- Job: keeps a box-section tube from being squeezed flat by a bolt that passes through it.
- The tube is aluminium, 25 mm across the bolt, with 3 mm walls.
- The bolt is M6, tightened to 6 N m, which is about 5 kN of pull.
- The far wall has a 6.6 mm hole. The near wall, on which another piece is bolted, is opened to 10.2 mm.
- The bolted-on piece must bear on this part and on the tube's face together.
- Dry and dusty; no motion.
- 62 a year, all for one machine.

The part has to carry 5 kN from the bolted-on piece to the inside of the far wall. Its length is therefore 25 - 3 = 22 mm: it stands on the far wall and ends flush with the near face. The outside is 10 mm, which slips into the 10.2 mm hole, and the bore is 6.6 mm for the bolt.

The ends are the weak place. With 0.2 mm chamfers the end ring is 34 mm², so the stress is 148 MPa, which 6061-T6 takes. A 0.4 mm chamfer would leave 23 mm² and 213 MPa, so the edges are only just broken. It is turned from bar and parted off, which gives square ends and a true length. Retaining compound in the near hole keeps it in place until the bolt goes in.

The part in CadQuery (millimetres):

```python
"""Short crush tube."""

import cadquery as cq

CLEAR = {3: 3.4, 4: 4.5, 5: 5.5, 6: 6.6, 8: 9, 10: 11}  # clearance holes, ISO 273 medium
TUBE, WALL = 25, 3  # square frame tube
CRUSH = 10
CRUSH_EDGE = 0.2


def spacer(outside, bore, length, edge):
    return (
        cq.Workplane("XY")
        .circle(outside / 2)
        .circle(bore / 2)
        .extrude(length)
        .faces("<Z or >Z")
        .edges()
        .chamfer(edge)
    )


result = spacer(CRUSH, CLEAR[6], TUBE - WALL, CRUSH_EDGE)
```
